A telescopic beam slides inside a steel tunnel to carry a drill mast out from its machine. Pads on the beam keep the two apart.

- The beam is hollow section, 120 x 160 mm with a 16 mm wall. Each pad sits on a flat face, at a reamed 24 mm hole through the wall.
- From beam face to tunnel face: 10 mm.
- Shims lie under the pad to suit the welded tunnel, normally 2 mm, at most 4.
- About 0.3 mm of play must remain.
- Load: up to 40 kN on one pad, while sliding 500 mm at 50 mm/s.
- Dust and water get in, and nobody greases there.
- Pads are changed with the beam drawn out.
- 960 a year.

A round pad suits the quantity: it is turned from bronze bar in one go, and cannot be fitted askew. Phosphor bronze runs on plain steel with poor lubrication and wears before the tunnel does.

The face is 70 mm across. Less its 2 mm chamfer, 40 kN gives 11.7 MPa, moderate for slow sliding. The chamfer also lets the pad ride over weld spatter and push dirt aside.

Its thickness follows from the gap: 10 less 2 of shim and 0.3 of play leaves 7.7 mm.

A spigot on the back locates it. It is 0.05 mm over the 24 mm hole, so the pad is pressed in and no screw head can wear through to the tunnel. The spigot is 13 mm long: 11 mm sit in the wall with the normal shim and 9 with the thickest, and it never stands out inside the beam.

The model, in build123d:

```python
"""Wear pad."""

import functools
import math
from build123d import *

LEAD = 1
TUNNEL_Y = 200
REACH_Y = 130
REACH_W = 120
PAD_D = 70
PAD_SPIGOT = 24
PAD_PRESS, PAD_PLAY, PAD_SHIM = 0.05, 0.3, 2  # shims of 0 to 4 are chosen to suit beam and tunnel
BRONZE = "phosphor bronze"


def closed(turns):
    """The face inside a row of turns, each one point or the three points of an arc, joined by straights."""
    edges = []
    for turn, following in zip(turns, turns[1:] + turns[:1]):
        if len(turn) == 3:
            edges.append(Edge.make_three_point_arc(*turn))
        if (turn[-1] - following[0]).length > 1e-6:
            edges.append(Edge.make_line(turn[-1], following[0]))
    face = Face(Wire(edges))
    return face if face.normal_at().Z > 0 else -face


def outline(corners):
    """A polygon; a corner's third number is its radius."""
    turns = []
    for before, (x, y, *r), after in zip(corners[-1:] + corners[:-1], corners, corners[1:] + corners[:1]):
        at = Vector(x, y)
        if not any(r):
            turns.append([at])
            continue
        u, v = ((Vector(*p[:2]) - at).normalized() for p in (before, after))
        half = math.acos(u.dot(v)) / 2
        leg = r[0] / math.tan(half)
        turns.append([at + u * leg, at + (u + v).normalized() * (r[0] / math.sin(half) - r[0]), at + v * leg])
    return closed(turns)


def turned(profile, at=Location(), mode=Mode.ADD):
    """Revolves corners (r, z) about Z; a third number is a chamfer."""
    corners = []
    for before, (r, z, *c), after in zip(profile[-1:] + profile[:-1], profile, profile[1:] + profile[:1]):
        here = Vector(r, z)
        corners += [tuple(here + (Vector(*p[:2]) - here).normalized() * c[0])[:2] for p in (before, after)] if c else [(r, z)]
    revolve(at * (Plane.XZ * outline(corners)), Axis.Z.located(at), mode=mode)


PIECES = {}


def listed(make, name, entry):
    make = functools.cache(make)
    make.piece = name or make.__name__[5:].replace("_", " ").capitalize()
    PIECES[make.piece] = entry
    return make


def made(material, finish, **more):
    return lambda make: listed(make, None, {"folder": make.__name__[5:], "material": material, "finish": finish, **more})


@made(BRONZE, "bronze")
def make_wear_pad():
    t = TUNNEL_Y - REACH_Y - REACH_W / 2 - PAD_SHIM - PAD_PLAY
    with BuildPart() as p:
        turned([(0, -13), ((PAD_SPIGOT + PAD_PRESS) / 2, -13, LEAD), ((PAD_SPIGOT + PAD_PRESS) / 2, 0), (PAD_D / 2, 0), (PAD_D / 2, t, 2), (0, t)])
    return p.part


result = make_wear_pad()
```
